Four equal gears turn the brushes of a hull cleaner. They run in grease in a closed case at the end of two sprung arms, where every gram slows the head's response.
- Teeth: module 2, 20 degrees. Each meshes with an acetal gear of 32 teeth at 95 mm, and two of them also with a hardened steel gear of 63 teeth at 126 mm.
- Shaft: 15.04 mm seat with a 5 x 5 x 10 key, rounded ends, standing 2 mm out.
- Along the shaft there are 12 mm between a collar and the next bearing. The mating gears are 10 mm wide.
- The case wall is 66.5 mm from the axis.
- 3.5 N m at 300 rpm for each brush; the two gears that mesh with the steel one also drive an outer brush each, so their teeth take 7 N m there. Up to 14 N m if a brush jams.
- 40 a year.

The centre distances give 63 teeth: a pitch diameter of 126 mm and 130 over the tips, 1.5 mm from the wall. At 14 N m the teeth carry 14 / 0.063 = 222 N. On a 10 mm width that is about 222 / (10 x 2 x 0.42) = 26 MPa, so steel isn't needed for strength. I take 6061-T6 and hard anodise it, as two of the four run against steel.

The blank is turned and then hobbed, which needs no special tool for module 2. Six 32 mm windows on a 76 mm circle lighten the disc and leave a 6.5 mm rim under the teeth. The gear weighs about 0.2 kg; in steel it would be 0.6.

The 15 mm bore is pressed on the seat, and the keyway is broached. The key is the tight spot: with a jammed brush, 14,000 / 7.5 = 1,870 N on 2 x 5 mm of straight flank is 187 MPa. 6061-T6 yields at about 240, and the press fit takes a share.

The model, in CadQuery:

```python
"""Spindle gear."""

from math import acos, cos, pi, radians, sin, tan
import cadquery as cq

KEY = {4: (4, 2.5, 1.8), 5: (5, 3.0, 2.3), 6: (6, 3.5, 2.8), 8: (7, 4.0, 3.3)}  # DIN 6885: height, depth in shaft, depth in hub
LEAD_IN = 0.5
MODULE = 2
GEAR_TEETH = 63
GEAR_W = 10
GEAR_BORE = 15
BACKLASH = 0.2
GEAR_WINDOWS = (6, 76, 32)
SPINDLE_KEY = (5, 10)


def circle_of(count, diameter, start=0):
    return [(diameter / 2 * cos(radians(start + 360 * k / count)), diameter / 2 * sin(radians(start + 360 * k / count))) for k in range(count)]


def keyway_reach(bore, key):
    return bore / 2 + KEY[key[0]][2]


def keyway(bore, key):
    return cq.Workplane("XY").box(keyway_reach(bore, key), key[0], 400, centered=(False, True, True))


def gear_outline(teeth):
    """Involute teeth, 20 degrees; the first tooth lies on +X."""
    pitch = MODULE * teeth / 2
    base, root, tip = pitch * cos(radians(20)), pitch - 1.25 * MODULE, pitch + MODULE
    involute = lambda r: tan(acos(min(base / r, 1))) - acos(min(base / r, 1))
    half = lambda r: (pi * MODULE / 2 - BACKLASH) / (2 * pitch) + involute(pitch) - involute(r)
    foot = pitch - 0.85 * MODULE
    heel = half(foot) + 0.2 * MODULE / root
    outline = cq.Workplane("XY")
    for k in range(teeth):
        at = lambda r, a: (r * cos(2 * pi * k / teeth + a), r * sin(2 * pi * k / teeth + a))
        start = at(root, -heel)
        outline = outline.lineTo(*start) if k else outline.moveTo(*start)
        outline = (
            outline.lineTo(*at(foot, -half(foot)))
            .threePointArc(at(pitch, -half(pitch)), at(tip, -half(tip)))
            .lineTo(*at(tip, half(tip)))
            .threePointArc(at(pitch, half(pitch)), at(foot, half(foot)))
            .lineTo(*at(root, heel))
        )
    return outline.close()


GEAR_HOLES = circle_of(*GEAR_WINDOWS[:2])
bore = GEAR_BORE
key = SPINDLE_KEY

gear = gear_outline(GEAR_TEETH).extrude(GEAR_W)
gear = gear.faces(">Z").workplane(origin=(0, 0, 0)).hole(bore)
gear = gear.faces("<Z").edges(cq.selectors.RadiusNthSelector(0)).chamfer(LEAD_IN)
gear = gear.cut(keyway(bore, key))
gear = gear.faces(">Z").workplane(origin=(0, 0, 0)).pushPoints(GEAR_HOLES).hole(GEAR_WINDOWS[2])

result = gear
```
